Design the door that closes over a band saw's upper wheel, opened by hand to change blades.

Zero is the wheel's axis in the blade's plane; x right, y back, z up.

- Wheel with blade: 351 mm across, rim front at y = -13, axle end at y = -24. It moves 6 mm up and 25 mm down, and for tracking it tilts 1.5° either way about a cross pin at y = 35, z = 26.
- Fixed back cover: its rim lies at y = 16, 387 mm wide, 183 mm above the axis and 221 mm below. The door closes round its top and sides.
- Hinge: pin at x = -196, y = 25; leaf 200 mm long about z = -67, with three holes 85 mm apart, 12 mm ahead of the pin.
- Latch: at x = 166, z = -139 an M6 stud seats inside at y = -23, its knob outside at y = -27.
- Lower right: blade and guard leave downward, x = 171 to 188, y = -13 and back.
- Lower left: a column guard at x = -182 to -168 reaches y = -27 below z = -193, and y = -14 from there up to z = -132.

Dusty room; 3,000 a year.

The door is a dish 394 mm wide with a 2.5 mm wall. Its rim reaches back to y = 26, so it overlaps the cover's rim by 10 mm, with about 1 mm of gap at the sides. Underneath, the cover is as deep as the door, so below z = -182 the rim stops at y = 15, 1 mm ahead of the cover's. Above the wheel some 3 mm remain at full lift.

A flat front at y = -21 would hit the axle. The middle is therefore raised 9 mm as a panel, which leaves 2 mm before the axle's end, or 1.2 mm at full tilt, and stiffens the sheet. The panel swells to a 44 mm round at the latch. There the knob's seat is sunk 3 mm and an inner boss takes the stud, so 4 mm of plastic is clamped between them.

I chose injection moulded ABS because boss, stop rib, tongue and rim come out of one tool; thermoforming couldn't raise the boss and rib on the inside. The rib shuts on the cover's rim at the latch side.

The lower left corner is cut away for the column guard. At the lower right only the front face remains, so blade and guard pass behind it. The hinge holes are drilled afterwards.

The door can be opened by hand while the saw runs, which bares wheel and blade. A tongue at the latch side is therefore there to work a safety switch in the back cover, which must cut the motor before that side has opened 5 mm. The tongue stands at x = 179 to 187, z = 40, above the blade guard and 6 mm clear of the blade. It reaches 8 mm inside the cover's rim, to y = 24, which is 2 mm short of the door's own rim, so it is sheltered when the door is open. A web ties it to the side wall.

I ask the back cover's designer for the switch, behind a slot too narrow for a finger. The cover doesn't have it yet, and until it does, nothing stops the saw when the door opens; the door must not be made before then. It should press on the tongue from above, so that its spring doesn't push the door open. Its contacts must part by the time the tongue has drawn back 4 mm; the door's edge has then opened 4.1 mm. It must be wired ahead of the saw's no-volt switch, so that shutting the door doesn't start the saw again. Wheel and blade still run on for a while after the motor is cut, so a label beside the knob must tell the user to wait until they stand.

The part in CadQuery (millimetres):

```python
"""Upper door."""

import math
import cadquery as cq

DRAFT = 1
COVER_WALL = 2.5
COVER_RIM = 16
UPPER_DOOR_OUTLINE, UPPER_PANEL_OUTLINE = (197, 188, 136, -191, -221, 190), (172, 162, 118, -158, -187, 165)
DOOR_RIM = 26
DOOR_FACE = -21
DOOR_RAISE = 9
HINGE_Y = 25
HINGE_LENGTH = 200
KNUCKLE_D = 5
HINGE_SCREW_ZS = (-85, 0, 85)
DOOR_SCREW_OUT = 12
UPPER_HINGE_Z = -67
CATCH_X = 166
UPPER_CATCH_Z = -139
STUD_SEAT = -23
DOOR_CROWN = DOOR_FACE - DOOR_RAISE
KNOB_SEAT, KNOB_SEAT_D, KNOB_BOSS_D = DOOR_CROWN + 3, 18, 44
DOOR_SCREW_HOLE = 4.5
FIELD_DEPTH = 1.5
PANEL_SLOPE = 32
PANEL_BLEND = 8
FOOT_R = 20  # round corners beside and below the flat of a cover
TONGUE_XS, TONGUE_Z, TONGUE_END = (179, 187), 40, 24  # works the safety switch in the back cover


def polar(radius, angle, about=(0, 0)):
    return about[0] + radius * math.cos(math.radians(angle)), about[1] + radius * math.sin(math.radians(angle))


def lean(length, draft):
    return abs(length) * math.tan(math.radians(draft))


def outline(arcs, inset, y):
    """A wire at y through arcs (centre, radius, start, end), joined by lines.

    The angles are those of the outward normal; a hollow arc has a negative radius.
    """
    at = polar(arcs[0][1] - inset, arcs[0][2], arcs[0][0])
    path = cq.Workplane("XZ", origin=(0, y, 0)).moveTo(*at)
    for centre, radius, start, end in arcs:
        first, middle, last = [polar(radius - inset, angle, centre) for angle in (start, (start + end) / 2, end)]
        if math.dist(at, first) > 0.0001:
            path = path.lineTo(*first)
        path = path.threePointArc(middle, last)
        at = last
    return path.close().val()


def blend(*wires):
    """A ruled loft through wires."""
    return cq.Workplane(obj=cq.Solid.makeLoft(list(wires), True))


def prism(arcs, inset, start, end, draft):
    """A solid along y that narrows from start to end."""
    return blend(outline(arcs, inset, start), outline(arcs, inset + lean(end - start, draft), end))


def block(x0, x1, y0, y1, z0, z1):
    return cq.Workplane().box(x1 - x0, y1 - y0, z1 - z0, centered=False).translate((x0, y0, z0))


def stud(d, start, end, draft):
    """A round drafted solid on the knob's axis."""
    length = abs(end - start)
    return cq.Solid.makeCone(
        d / 2,
        d / 2 - lean(length, draft),
        length,
        cq.Vector(CATCH_X, start, UPPER_CATCH_Z),
        cq.Vector(0, 1 if end > start else -1, 0),
    )


def shield(sizes):
    """Outline of a cover: round shoulders at the crown, a belly under the wheel."""
    half, crown, corner, flat, belly, belly_r = sizes
    hub = belly + belly_r
    swing = math.degrees(math.acos((hub - flat + FOOT_R) / (belly_r + FOOT_R)))
    neck = (belly_r + FOOT_R) * math.sin(math.radians(swing))
    return [
        ((corner - half, crown - corner), corner, 90, 180),
        ((FOOT_R - half, flat + FOOT_R), FOOT_R, 180, 270),
        ((-neck, flat - FOOT_R), -FOOT_R, 270, 270 - swing),
        ((0, hub), belly_r, 270 - swing, 270 + swing),
        ((neck, flat - FOOT_R), -FOOT_R, 270 + swing, 270),
        ((half - FOOT_R, flat + FOOT_R), FOOT_R, 270, 360),
        ((half - corner, crown - corner), corner, 360, 450),
    ]


def door_panel(panel, catch_z):
    """The raised panel's outline, which swells to a round boss for the knob."""
    *rest, foot, shoulder = shield(panel)
    knob, corner = (CATCH_X, catch_z), foot[0]
    corner_reach, knob_reach = FOOT_R + PANEL_BLEND, KNOB_BOSS_D / 2 + PANEL_BLEND
    gap = math.dist(corner, knob)
    # the hollow under the boss touches the panel's corner and the boss
    spread = math.acos((corner_reach ** 2 + gap ** 2 - knob_reach ** 2) / (2 * corner_reach * gap))
    turn = 360 + math.degrees(math.atan2(knob[1] - corner[1], knob[0] - corner[0]) - spread)
    below = polar(corner_reach, turn, corner)
    low = 360 + math.degrees(math.atan2(below[1] - knob[1], below[0] - knob[0]))
    # the hollow over the boss touches the panel's side and the boss
    high = 360 + math.degrees(math.acos((panel[0] + PANEL_BLEND - CATCH_X) / knob_reach))
    above = polar(knob_reach, high, knob)
    return [
        *rest,
        (corner, FOOT_R, 270, turn),
        (below, -PANEL_BLEND, turn, low),
        (knob, KNOB_BOSS_D / 2, low, high),
        (above, -PANEL_BLEND, high, 360),
        shoulder,
    ]


def tray(sizes, inset, rim, floor, edge):
    """A drafted solid from the rim to the floor, with a round edge there."""
    return prism(shield(sizes), inset, rim, floor, DRAFT / 2).faces("<Y").edges().fillet(edge - inset)


def door_body(sizes, panel, catch_z, inset):
    """A dish with a raised panel and a sunk seat for the knob, solid and inset all over."""
    face, crown, floor = DOOR_FACE + inset, DOOR_CROWN + inset, KNOB_SEAT + inset
    body = tray(sizes, inset, DOOR_RIM, face, 4.5).union(
        prism(door_panel(panel, catch_z), 0.55 * inset - 0.6, face + 1, crown, PANEL_SLOPE)
    )
    # the foot of the panel is the hole in the flat face around it
    surround = body.faces("|Y").filter(lambda flat: len(flat.innerWires()) > 0).val()
    body = body.newObject(surround.innerWires()[0].Edges()).fillet(PANEL_BLEND - COVER_WALL + inset)
    body = body.faces("<Y").edges().fillet(PANEL_BLEND - inset)
    return body.cut(stud(KNOB_SEAT_D + 2 * inset, crown, floor, 5))


def door_shell(sizes, panel, hinge_z, catch_z, stud_seat):
    """A door, drawn shut."""
    return (
        door_body(sizes, panel, catch_z, 0)
        .cut(door_body(sizes, panel, catch_z, COVER_WALL))
        .union(stud(12.5, KNOB_SEAT + 1, stud_seat, DRAFT))
        .cut(stud(6.8, stud_seat, KNOB_SEAT, DRAFT))
        .cut(block(-200, -190, HINGE_Y - KNUCKLE_D / 2 - 0.5, DOOR_RIM, hinge_z - HINGE_LENGTH / 2 - 1, hinge_z + HINGE_LENGTH / 2 + 1))  # clear of the hinge's knuckle
    )


def door_screws(hinge_z):
    return [(HINGE_Y - DOOR_SCREW_OUT, hinge_z + z) for z in HINGE_SCREW_ZS]


def door_field(inset, y):
    """The field's outline; its lower corners keep their radius of 4."""
    x, z = 96 - inset - 4, -70 + inset + 4
    arcs = [
        ((34 - 96, 86 - 34), 34, 90, 180),
        ((-x, z), 4 + inset, 180, 270),
        ((x, z), 4 + inset, 270, 360),
        ((96 - 34, 86 - 34), 34, 360, 450),
    ]
    return outline(arcs, inset, y)


def rib(x0, x1, z, thickness, end):
    """A drafted rib that stands on the inside of the door's face."""
    start = DOOR_FACE + 2
    narrowing = 2 * lean(end - start, DRAFT / 2)
    return (
        cq.Workplane("XZ", origin=((x0 + x1) / 2, start, z))
        .rect(x1 - x0, thickness)
        .workplane(offset=start - end)
        .rect(x1 - x0 - narrowing, thickness - narrowing)
        .loft(ruled=True)
    )


def upper_door_moulding():
    door = door_shell(UPPER_DOOR_OUTLINE, UPPER_PANEL_OUTLINE, UPPER_HINGE_Z, UPPER_CATCH_Z, STUD_SEAT)
    # sunk field in the panel
    door = door.union(blend(door_field(-1, DOOR_CROWN + COVER_WALL), door_field(1, DOOR_CROWN + COVER_WALL + FIELD_DEPTH)))
    door = door.cut(blend(door_field(0, DOOR_CROWN), door_field(2, DOOR_CROWN + FIELD_DEPTH)))
    # the belly's rim ends at the back cover's; notches for the blade guard and the column guard
    door = door.cut(block(-200, 200, COVER_RIM - 1, DOOR_RIM, -240, -182))
    blade_notch = (
        cq.Workplane("XZ", origin=(0, DOOR_RIM, 0))
        .moveTo(210, -146)
        .lineTo(195, -146)
        .lineTo(187, -155)
        .lineTo(187, -175)
        .threePointArc(polar(10, -45, (177, -175)), (177, -185))
        .lineTo(146, -185)
        .lineTo(146, -200)
        .lineTo(210, -200)
        .close()
        .extrude(DOOR_RIM - DOOR_CROWN)
    )
    door = door.cut(blade_notch)
    door = door.cut(block(146, 200, DOOR_FACE + COVER_WALL, DOOR_RIM, -200, -146))
    door = door.cut(block(-220, -146, DOOR_CROWN, DOOR_RIM, -220, -180).edges("|Y").fillet(4))
    # shuts on the back cover's rim
    door = door.union(rib(190, 195, 20, 2, COVER_RIM))
    # the safety switch's tongue, and a web that ties it to the side wall and ends ahead of the back cover's rim
    door = door.union(rib(*TONGUE_XS, TONGUE_Z, 2.5, TONGUE_END))
    return door.union(rib(185, 195, TONGUE_Z, 2, COVER_RIM - 2))


moulding = upper_door_moulding()
hinge_z = UPPER_HINGE_Z

screw_holes = (
    cq.Workplane("YZ", origin=(-200, 0, 0))
    .pushPoints(door_screws(hinge_z))
    .circle(DOOR_SCREW_HOLE / 2)
    .extrude(10)
)

result = moulding.cut(screw_holes)
```
